Behind an X-ray generator's gas vessel sits a dry housing, 160 mm outside and 150 mm inside, which needs a removable end. It is drawn on by four M5 tie rods on a 138 mm circle at 45 degrees. The end also carries, on its inner face, a 1.1 kg inverter, 84 mm square, with M5 threads on a 64 mm square, and a lead disc, 68 mm across and 4 mm thick, on the axis between the two, which mustn't touch the inverter. An 8 mm valve stem and an 8 mm relief pipe pass out, 52 mm above and below the axis, and must be sealed against water. If gas leaks into the housing, it must not build up pressure. Build 24 a year.

This is a lid with several jobs, so one thick aluminium disc does them all. It is turned from both sides in 6061-T6, then drilled and tapped in a jig, and painted on the outside only: a coat inside would jam the pilot, which has just 0.05 mm of room all round, and insulate the inverter's case from the housing.

The rim is 6 mm thick, and a 3 mm pilot of 149.9 mm centres it in the housing. That makes 9 mm of metal in the middle, enough for the 8 mm long M16 x 1.5 threads of the cable glands that seal the stem and the pipe.

A recess, 68.4 mm across and 4.3 mm deep, swallows the lead disc and leaves it 0.3 mm below the face on which the inverter sits. The aluminium behind it is still 4.7 mm thick.

The inverter is screwed on from outside through four 5.5 mm holes, so cap and inverter come out together. The rim is drawn down dry on the housing's bare end, so that metal meets metal. Silicone sealant, run afterwards into the groove that their bevels leave round the outside, and put under the screw heads and the tie rods' nuts, keeps water out there; a knife round the groove frees the cap again. A 12 mm threaded hole, 52 mm to the right, takes a membrane vent, which lets leaked gas out and keeps water off.

CAD program (CadQuery, mm):

```python
"""Rear cap: z = 0 is its outer face, z points into the housing and y up, so +x is to the right as seen from inside."""

import math
import cadquery as cq

CLEAR = {3: 3.4, 4: 4.5, 5: 5.5, 6: 6.6, 8: 9, 10: 11}  # ISO 273 medium
LEAD_IN = 0.5
SIDES = (-1, 1)
VENT_D = 12
END_D = 160
FLANGE_PCD = 138
PILOT_L = 3
ROD_ANGLES = (45, 135, 225, 315)
HOUSING_BORE = 150
CAP_T = 6
LEAD_NEEDED = 4
CAP_LEAD_D = 68
PORT_R = 52
CAP_RECESS = (CAP_LEAD_D + 0.4, LEAD_NEEDED + 0.3)  # the disc lies clear of the inverter
VALVE_GLAND = (16, 24)
INVERTER_SCREWS = 64


def polar(radius, angle):
    return radius * math.cos(math.radians(angle)), radius * math.sin(math.radians(angle))


def circle_of(diameter, angles):
    return [polar(diameter / 2, a) for a in angles]


def square_of(width, height=None):
    return [(a * width / 2, b * (height or width) / 2) for a in SIDES for b in SIDES]


PORTS = circle_of(2 * PORT_R, (90, 0, 270))  # valve stem, vent, relief pipe

inside, (recess, depth) = CAP_T + PILOT_L, CAP_RECESS

part = (
    cq.Workplane("XY")
    .circle(END_D / 2)
    .extrude(CAP_T)
    .faces("<Z").edges().chamfer(1)
    .faces(">Z").edges().chamfer(LEAD_IN)
)
pilot = (
    cq.Workplane("XY")
    .workplane(offset=CAP_T)
    .circle((HOUSING_BORE - 0.1) / 2)
    .extrude(PILOT_L)
)
part = (
    part.union(pilot)
    .cut(cq.Workplane("XY").workplane(offset=inside).circle(recess / 2).extrude(-depth))
    .faces(">Z").edges().chamfer(LEAD_IN)
)

part = (
    part.faces(">Z").workplane(origin=(0, 0, inside))
    .pushPoints(circle_of(FLANGE_PCD, ROD_ANGLES) + square_of(INVERTER_SCREWS))
    .hole(CLEAR[5])
    .faces(">Z").workplane(origin=(0, 0, inside))
    .pushPoints(PORTS[::2])
    .hole(VALVE_GLAND[0])
    .faces(">Z").workplane(origin=(0, 0, inside))
    .pushPoints(PORTS[1:2])
    .hole(VENT_D)  # a vent, so that a gas leak can't fill the housing
)

result = part
```
